- Job: removable lower front panel of a water chiller. It lets cooling air in and hides the steel frame behind.
- Datum: the frame's flat steel face, on the machine's centreline, at the top edge of the skirt below.
- Height free between the skirt and the next panel: 325.5 mm. Side panels end 1 mm in front of the steel face, 375 mm apart over their outsides; the grille must finish flush with them. Their lips cover the steel from 168 mm off the centreline outward.
- Its front continues the neighbour's bow: 50 mm from the steel at the sides, 55 in the middle.
- Air: about 0.08 m³/s, to a frame window from 20 to 315 mm high. A washable mesh, 290 × 271 mm, travels with the grille.
- An operator pulls it off monthly without tools, with about 15 N, from the upper right corner. There the next panel has the upper half of the finger notch, 14 mm high.
- Indoor use; 2,000 a year.

The bowed front, the air slats and the tool-free fixing all go into one ABS moulding. Straight folds could not form the top and bottom edges, which follow the bow.

The shell has a 2.5 mm wall with 1° of draft and is open at the back. Its 284 × 265 mm opening holds twelve slats and two uprights, leaving about 0.065 m². At 0.08 m³/s the air enters at 1.2 m/s. The gaps between slats are about 18 mm, and the mesh sits on the rim behind them.

Four hollow posts reach back to the steel and take 15 mm magnets, so nothing has to be unscrewed. Ribs tie the posts to the sides, because the pull comes through them. The ribs are 1.6 mm thick, about two thirds of the wall, to limit sink marks on the visible face. The posts' walls are no thicker where they meet the front. A shoulder all round to stop the magnet, with a bore of 12.6 mm beyond it in a post of 19, would make them 3.2 mm thick there, and four rings would show. So each post measures 17.0 mm outside at the steel and 17.8 at the front, and its bore narrows only from 15.0 to 14.6. Three small ribs in the bore stop the magnet; for draft they thin from 1 mm at the front to 0.6 at the magnet. A finger notch is cut into the top of the right side.

The model, in FreeCAD:

```python
"""Lower grille, in millimetres.

x = 0 is the machine's centreline, and x runs to the left as seen from the front. y runs forward, with the steel face at FRONT_FACE = 915.2.
z = 0 is the grille's lower edge, 1 above the skirt.
"""

import FreeCAD as App
import Part
from FreeCAD import Vector
from math import radians, tan

WIDTH, DEPTH, HEIGHT = 377, 970, 1080
SKIN = 1
SHEET = 1.2
TOP_X = WIDTH / 2
SKIN_X = TOP_X - SKIN
FRONT_Y = 914
FRONT_FACE = FRONT_Y + SHEET
SKIN_END = FRONT_FACE + SKIN
WALL, DRAFT, CORNER = 2.5, 1, 0.8
RIB_T, RIB_H, RIB_DRAFT, GUSSET = 1.6, 8, 0.5, 32
GRILLE_RIB_X = (-120, -40, 40, 120)
FASCIA_Y, FASCIA_EDGE, FASCIA_R = SKIN_END + 0.3, 965.5, 10
GRILLE_H = 323.5
OPENING_X, OPENING_Z, OPENING_Y, SLATS, RIB_X = 142, (38, 303), 945, 12, 47.5
LUG_X = 155
LUG_NOTCH = (20, 4)
NOTCH, NOTCH_SINK = 74, 0.6  # the hollow round the grilles' finger notch
GRILLE_WINDOW = 0, sum(OPENING_Z) / 2, (2 * OPENING_X, OPENING_Z[1] - OPENING_Z[0]), [(OPENING_Y, (-0.3, -0.3)), (FASCIA_EDGE - 5, (0, 0)), (DEPTH + 1, (7, 4))]
X, Y, Z = Vector(1, 0, 0), Vector(0, 1, 0), Vector(0, 0, 1)
LEAN = tan(radians(DRAFT))


def at(point, out, along):
    """A place whose z axis points along out."""
    return App.Placement(Vector(*point), App.Rotation(along, out.cross(along), out, "ZXY"))


def row(count, pitch):
    return [(k - (count - 1) / 2) * pitch for k in range(count)]


def prism(points, way):
    """A polygon extruded along a vector."""
    points = [Vector(*p) for p in points]
    return Part.Face(Part.makePolygon(points + points[:1])).extrude(way)


def pad(place, size, radius, span):
    """A rounded rectangle at a place, from the first value along its axis to the second."""
    box = Part.makeBox(size[0], size[1], span[1] - span[0], Vector(-size[0] / 2, -size[1] / 2, span[0]))
    upright = [e for e in box.Edges if abs(e.CenterOfMass.z - sum(span) / 2) < 0.01]
    return box.makeFillet(radius, upright).transformed(place.toMatrix())


def post(x, z, profile):
    """A profile (radius, height) revolved about an axis that runs forward from the front face."""
    points = [Vector(x + r, FRONT_FACE + h, z) for r, h in profile]
    return Part.Face(Part.makePolygon(points + points[:1])).revolve(Vector(x, FRONT_FACE, z), Y, 360)


GRILLE_MAGNETS = [(x, z) for x in (-157, 157) for z in (60, GRILLE_H - 60)]


def fascia_block(low, high, inset):
    """The bowed front's plan, set in from the outside by inset, as an upright block."""
    x, edge = SKIN_X - inset, FASCIA_EDGE - inset
    corner = x - LEAN * (edge - FASCIA_Y)
    a, b = Vector(-corner, edge, low), Vector(-x, FASCIA_Y, low)
    c, d = Vector(x, FASCIA_Y, low), Vector(corner, edge, low)
    plan = Part.Wire([
        Part.LineSegment(a, b).toShape(),
        Part.LineSegment(b, c).toShape(),
        Part.LineSegment(c, d).toShape(),
        Part.Arc(d, Vector(0, DEPTH - inset, low), a).toShape(),
    ])
    block = Part.Face(plan).extrude(Vector(0, 0, high - low))
    corners = [e for e in block.Edges
               if abs(e.CenterOfMass.z - (low + high) / 2) < 0.01 and abs(e.CenterOfMass.y - edge) < 0.01]
    return block.makeFillet(FASCIA_R - inset, corners)


def fascia_body(low, high, inset):
    """A drafted block behind the bowed front."""
    drop = LEAN * (DEPTH - FASCIA_Y)
    side = [(FASCIA_Y, low + inset), (DEPTH + 1, low + inset + drop), (DEPTH + 1, high - inset - drop), (FASCIA_Y, high - inset)]
    body = fascia_block(low, high, inset).common(prism([(-TOP_X, y, z) for y, z in side], X * (2 * TOP_X)))
    ends = sorted(body.Faces, key=lambda f: f.CenterOfMass.z)
    # All round both ends, except along the open back
    edges = [e for end in (ends[0], ends[-1]) for e in sorted(end.Edges, key=lambda e: e.CenterOfMass.y)[1:]]
    return body.makeFillet(CORNER if inset else 1.5, edges)


def fascia_shell(low, high):
    """A tray, open to the back."""
    return fascia_body(low, high, 0).cut(fascia_body(low, high, WALL))


def funnel(x, z, size, steps):
    """A window's flaring throat: at each (y, flare) it is so much larger all round than size."""
    sections = []
    for y, flare in steps:
        u, w = size[0] / 2 + flare[0], size[1] / 2 + flare[1]
        sections.append(Part.makePolygon([
            Vector(x - u, y, z - w), Vector(x + u, y, z - w), Vector(x + u, y, z + w),
            Vector(x - u, y, z + w), Vector(x - u, y, z - w)]))
    return Part.makeLoft(sections, True, True)


def window(body, x, z, size, steps):
    """A walled, flaring opening through the bowed front."""
    rim = funnel(x, z, (size[0] + 2 * WALL, size[1] + 2 * WALL), steps).common(fascia_block(0, HEIGHT, 1))
    return body.fuse(rim).removeSplitter().cut(funnel(x, z, size, steps))


def ribs(places, profile, within, t=RIB_T, draft=RIB_DRAFT):
    """A drafted rib in the x-z plane of each place, rooted at z = 0 and trimmed to a body that ends inside the wall."""
    us, ws = zip(*profile)
    tip = t / 2 - max(ws) * tan(radians(draft))
    section = [(-t / 2, 0), (t / 2, 0), (tip, max(ws)), (-tip, max(ws))]
    rib = prism([(min(us), v, w) for v, w in section], X * (max(us) - min(us)))
    rib = rib.common(prism([(u, -RIB_T, w) for u, w in profile], Y * (2 * RIB_T)))
    return [rib.transformed(place.toMatrix()).common(within) for place in places]


def behind_front(x, z, along):
    """A place inside the bowed front's wall that looks backward."""
    return at((x, DEPTH - 1 - (DEPTH - FASCIA_EDGE) * (x / SKIN_X) ** 2, z), Y * -1, along)


notch_z = GRILLE_H

middle, high = sum(OPENING_Z) / 2, OPENING_Z[1] - OPENING_Z[0]
reach, inside = FASCIA_EDGE - 0.5 - FRONT_FACE, fascia_body(0, GRILLE_H, WALL / 2)

part = fascia_shell(0, GRILLE_H)
details = [post(x, z, [(7.5, 0.5), (8.5, 0.5), (8.9, reach), (7.3, reach), (7.5, 4)]) for x, z in GRILLE_MAGNETS]
# Three thin ribs in each post's bore stop the magnet, 3 from the steel; a shoulder would thicken the post's wall and mark the front
stop = behind_front(*GRILLE_MAGNETS[0], Z).Base.y - FRONT_FACE - 3
details += ribs([behind_front(x, z, App.Rotation(Y, turn).multVec(Z)) for x, z in GRILLE_MAGNETS for turn in (0, 120, 240)],
                [(5.8, 0), (8, 0), (8, stop), (6, stop)], inside, 1, 0.25)
# Ribs tie the magnets' posts to the sides and the window's rim to the ends
details += ribs([behind_front(x, z, X if x > 0 else X * -1) for x, z in GRILLE_MAGNETS], [(8, 0), (32, 0), (32, GUSSET), (8, GUSSET)], inside)
for end, way, long in ((0, Z, OPENING_Z[0]), (GRILLE_H, Z * -1, GRILLE_H - OPENING_Z[1])):
    details += ribs([behind_front(x, end, way) for x in GRILLE_RIB_X], [(0, 0), (long - 1, 0), (long - 1, 2 * RIB_H), (0, GUSSET)], inside)
part = part.fuse(details).removeSplitter()
part = window(part, *GRILLE_WINDOW)

bars = []
for z in row(SLATS, high / (SLATS + 1)):
    slat = [(OPENING_Y, middle + z - 1.3), (DEPTH, middle + z - 0.9), (DEPTH, middle + z + 0.9), (OPENING_Y, middle + z + 1.3)]
    bars.append(prism([(-OPENING_X - 1.5, v, w) for v, w in slat], X * (2 * OPENING_X + 3)))
for x in (-RIB_X, RIB_X):
    upright = [(x - 1.3, OPENING_Y), (x + 1.3, OPENING_Y), (x + 0.9, DEPTH), (x - 0.9, DEPTH)]
    bars.append(prism([(u, v, middle - high / 2 - 2) for u, v in upright], Z * (high + 4)))
grid = bars[0].fuse(bars[1:]).removeSplitter().common(fascia_block(0, GRILLE_H, 5))
part = part.fuse(grid).removeSplitter()

notch = at((-SKIN_X, FASCIA_Y, notch_z), X * -1, Y * -1)
part = part.cut(pad(notch, (62, 28), 1, (-8, 1)))
hollow = notch * App.Placement(Vector(0, 0, 0), App.Rotation(Y, -DRAFT))
part = part.cut(pad(hollow, (NOTCH, NOTCH), 22, (-NOTCH_SINK, NOTCH_SINK)))
for x in (-LUG_X, LUG_X):  # the grille above has the same notches, for the lugs of the cover over it; here they stay empty
    part = part.cut(Part.makeBox(LUG_NOTCH[0], LUG_NOTCH[1], 10, Vector(x - LUG_NOTCH[0] / 2, FRONT_FACE, GRILLE_H - 5)))

result = part.removeSplitter()
Part.show(result)
```
